Saline runs down a drip pole and would enter the tower where the pole passes through the top. Stop it there.

All sizes are from the pole's axis. The pole is a smooth 28 mm tube, fixed in use but drawn upward for repair. It passes a 30 mm hole in a flat plastic cap. A metal collar with a flat foot of 58 mm diameter is screwed down over the hole by three M4 screws, 24 mm from the axis and 120° apart; they pass through the cap into the electronics bay, so they are leak paths as well. The space between cap and collar is yours, up to 3 mm.

The seal sees saline, disinfectant and room temperature, and no pressure beyond a puddle. One per console, 150 a year.

There are four leak paths, the pole and three screws, and one flat gasket closes them all. It is laser cut from 2 mm EPDM sheet, so it needs no tool.

The bore is 26.5 mm. Drawn over the 28 mm tube it stretches by nearly 6%, enough to hug the tube and still let it slide out for repair. The screw holes are 3.6 mm for 4 mm screws and grip in the same way.

Tightening the collar squeezes the sheet from 2 to about 1.6 mm, a fifth of its thickness, which seals the faces against cap and foot. The outside is 62 mm, so a 2 mm edge shows round the 58 mm foot. An assembler can see there that the seal is in place and centred.

The part in OpenSCAD (millimetres):

```openscad
// Pole seal. It hugs the tube and the three screws, so that what drips from the bags stays outside.

$fn = 96;

eps = 0.01;

guide_d = 58;
guide_screws_r = 24;
pole_seal = [26.5, 2];  // hole, thickness
screw_hole_r = 1.8;

linear_extrude(pole_seal[1])
    difference() {
        circle(guide_d / 2 + 2);
        circle(pole_seal[0] / 2);
        for (angle = [30, 150, 270])
            rotate(angle)
                translate([guide_screws_r, 0])
                    circle(screw_hole_r);
    }
```
